Inside each soft longboard wheel a hard hub holds the bearings. Design the hub. Datum: the wheel's centre plane.

- Two ball bearings, 22 mm outside and 7 mm wide, are pushed in by hand from either side and can be changed. Their inner rings, 12.5 mm across, must turn free of the hub.
- A loose spacer, 11 mm across and 10 mm long, stands between the inner rings. An axle nut clamps rings and spacer together, and the balls must not be loaded by it. The bearings allow 0.1 mm of end play.
- The spacer must stay in line while the axle is pushed through.
- Polyurethane, 70 mm across outside, is cast round the hub and must never tear loose. Leave it at least 10 mm of thickness.
- Load: 500 N on the wheel, 750 N at times. Rain, -10 to 50 °C.
- 200,000 a year.

Hard polyurethane, 60 Shore D, bonds to the cast tread and is elastic enough to grip a bearing. It is injection moulded, parted and gated at the rim of the web.

The seats are 21.6 mm for a 22 mm bearing. The wall, about 2.6 mm thick, stretches to hold it, and a 0.5 mm lead-in starts it straight.

Between the seats a rib 9.9 mm wide stops the outer rings. The spacer is 0.1 mm longer, so the nut clamps only the inner rings and the spacer. The rib's bore is 19 mm, well clear of the inner rings. From it a 1.2 mm fin reaches in to 12 mm and keeps the 11 mm spacer in line for the axle.

Outside, a 2.4 mm web stands out to 44 mm, leaving 13 mm of tread. Eight 4 mm holes let the polyurethane flow through and lock, so the joint does not rest on the bond alone.

The model, in FreeCAD:

```python
"""Wheel core."""

import FreeCAD as App
import Part
from FreeCAD import Vector

BEARING_W = 7
SPACER_L = 10
CORE_D = 27
SEAT_D = 21.6  # plain, elastic seats for 608 bearings, which are pushed in by hand
RIB_BORE, RIB_W = 19, 9.9  # under the spacer's length by no more than the bearings' end play
FIN_BORE, FIN_T = 12, 1.2  # keeps the spacer in line for the axle
WEB_D, WEB_T, KEY_D, KEY_CIRCLE, KEYS = 44, 2.4, 4, 35, 8  # pierced web that keys the urethane
CORE_W = SPACER_L + 2 * BEARING_W


def both_ends(half):
    return [(r, -z) for r, z in half] + half[::-1]


half = [(FIN_BORE / 2, FIN_T / 2), (RIB_BORE / 2, FIN_T / 2), (RIB_BORE / 2 + 0.1, RIB_W / 2), (SEAT_D / 2, RIB_W / 2), (SEAT_D / 2, CORE_W / 2 - 0.5),
        (SEAT_D / 2 + 0.5, CORE_W / 2), (CORE_D / 2 - 0.2, CORE_W / 2), (CORE_D / 2, WEB_T / 2), (WEB_D / 2, WEB_T / 2)]
points = [Vector(r, 0, z) for r, z in both_ends(half)]
profile = Part.Face(Part.makePolygon(points + points[:1]))
core = profile.revolve(Vector(0, 0, 0), Vector(0, 0, 1), 360)
corners = [e for e in core.Edges
           if isinstance(e.Curve, Part.Circle) and round(e.Curve.Radius, 3) in (RIB_BORE / 2, CORE_D / 2)]
core = core.makeFillet(0.6, corners)

key = Part.makeCylinder(KEY_D / 2, CORE_W, Vector(KEY_CIRCLE / 2, 0, -CORE_W / 2))
core = core.cut([key.rotated(Vector(0, 0, 0), Vector(0, 0, 1), i * 360 / KEYS) for i in range(KEYS)])

result = core
Part.show(result)
```
